Design the sealed box in which a leaf meter reads CO2 by infrared. Datum: middle of its underside, x along the beam.
- Deck below and lid above (underside at z = 31): M3 screws at (±48, ±24).
- Light pipe, 84 long: stands on z = 7, M2 screws at (±38.5, ±6.25).
- Lamp and detector cases enter the ends at y = 0, z = 14.5. Spigots: 13.9 diameter, 10.5 long, with 1.5 mm O-rings in 11.6 mm grooves, 3 to 5.1 from the flange. They end 0.5 off the pipe. M2 screws at y = ±9.5.
- Gas elbows, M5, from below: (36, 16), (−36, −16).
- Valves below, M2: ±(10, 25), ±(10, −11).
- Two M5 plugs, threads 7 long, through the +y side: x = −26 and −12, z = 23.
- A 30 mm square fan hangs from the lid at x = 11.

Stay within y = ±29: from z = 30 up, the housing's bosses stand in to ±29.5. Damp air, 0.1 bar; 30 a year.

The optics set the length: 84 for the pipe, two gaps of 0.5 and two spigots of 10.5 make 106 mm. The body is 57 mm wide, inside the limit.

I mill it from an aluminium block, because one piece has no joints to leak, and anodise it against damp. The cavity is 88 × 44 mm with 10 mm corners, which a stout cutter can reach. Its end walls are 9 mm thick, so each case's O-ring seals inside a 14 mm bore, squeezed by 20 %. The side walls are 6.5 mm, nearly the full length of the plugs' threads.

The floor is 7 mm. The M2 threads in it are blind and stop more than 1 mm short of the other face, so no screw opens a leak. Round the cavity runs a groove 2.1 wide and 1.15 deep, which squeezes a 1.5 mm O-ring by 23 % under the lid.

CAD program (CadQuery, mm):

```python
"""Chamber."""

import cadquery as cq

CHAMBER_SIZE = (106, 57, 31)
CAVITY = (88, 44)
CAVITY_R = 10
CHAMBER_FLOOR = 7
CHAMBER_SCREWS = [(x, y) for x in (-48, 48) for y in (-24, 24)]
SEAL_OFFSET = 2.5
SEAL_GROOVE = (2.1, 1.15)
BEAM_Z = 14.5
CASE_BORE = 14
CASE_SCREW_Y = 9.5
CELL_SCREWS = [(x, y) for x in (-38.5, 38.5) for y in (-6.25, 6.25)]
PORT_X = 36
LINE_Y = 16
VALVE_X = 10
VALVE_EARS = (9, -27)
PROBE_AT, FEED_AT = (-26, 23), (-12, 23)
PITCH = {2: 0.4, 2.5: 0.45, 3: 0.5, 4: 0.7, 5: 0.8, 6: 1}
LEAD_IN = 0.4
UP = (0, 0, 1)
DOWN = (0, 0, -1)


def drill_depth(d, thread):
    return thread + 2 * PITCH[d]


def tapped(at, way, d, thread):
    """A blind thread over its tap drill's hole."""
    core, deep = (d - PITCH[d]) / 2, drill_depth(d, thread)
    tool = (
        cq.Workplane("XZ")
        .polyline([(0, 0), (d / 2, 0), (d / 2, thread), (core, thread), (core, deep), (0, deep + 0.6 * core)])
        .close()
        .revolve(360, (0, 0), (0, 1))
    )
    return tool.val().moved(cq.Plane(origin=at, normal=way).location)


def gas_line(x, y):
    """A place of the inlet line and its twin on the outlet line, half a turn about the chamber's middle."""
    return [(x, y), (-x, -y)]


PORTS = gas_line(PORT_X, LINE_Y)
VALVE_SCREWS = [p for ear in VALVE_EARS for p in gas_line(VALVE_X, LINE_Y + ear)]


def round_cavity(offset, z0, z1):
    return (
        cq.Workplane("XY", origin=(0, 0, z0))
        .rect(CAVITY[0] + 2 * offset, CAVITY[1] + 2 * offset)
        .extrude(z1 - z0)
        .edges("|Z")
        .fillet(CAVITY_R + offset)
    )


CHAMBER_R, PORT_THREAD = 3, 5
CHAMBER_THREAD = 8
CASE_THREAD = 6
CELL_THREAD = 4.5
VALVE_THREAD = 4.5

length, width, height = CHAMBER_SIZE
groove_z = height - SEAL_GROOVE[1]
seal_groove = round_cavity(SEAL_OFFSET + SEAL_GROOVE[0] / 2, groove_z, height).cut(
    round_cavity(SEAL_OFFSET - SEAL_GROOVE[0] / 2, groove_z, height)
)
case_bore = cq.Workplane("YZ", origin=(0, 0, BEAM_Z)).circle(CASE_BORE / 2).extrude(length / 2, both=True)

chamber = (
    cq.Workplane("XY")
    .box(length, width, height, centered=(True, True, False))
    .edges("|Z")
    .fillet(CHAMBER_R)
    .cut(seal_groove)
    .cut(round_cavity(0, CHAMBER_FLOOR, height))
    .cut(case_bore)
    .faces("<X or >X")
    .edges("%CIRCLE")
    .chamfer(LEAD_IN)
)

for x, y in CHAMBER_SCREWS:
    chamber = chamber.cut(tapped((x, y, 0), UP, 3, CHAMBER_THREAD))
    chamber = chamber.cut(tapped((x, y, height), DOWN, 3, CHAMBER_THREAD))
for x, y in CELL_SCREWS:
    chamber = chamber.cut(tapped((x, y, CHAMBER_FLOOR), DOWN, 2, CELL_THREAD))
for x, y in VALVE_SCREWS:
    chamber = chamber.cut(tapped((x, y, 0), UP, 2, VALVE_THREAD))
for way in (-1, 1):
    for y in (-CASE_SCREW_Y, CASE_SCREW_Y):
        chamber = chamber.cut(tapped((way * length / 2, y, BEAM_Z), (-way, 0, 0), 2, CASE_THREAD))

ports = cq.Workplane("XY").pushPoints(PORTS).circle(PORT_THREAD / 2).extrude(CHAMBER_FLOOR)
wall_ports = (
    cq.Workplane("XZ", origin=(0, width / 2, 0))
    .pushPoints([PROBE_AT, FEED_AT])
    .circle(PORT_THREAD / 2)
    .extrude(width / 2 - CAVITY[1] / 2)
)

result = chamber.cut(ports).cut(wall_ports)
```
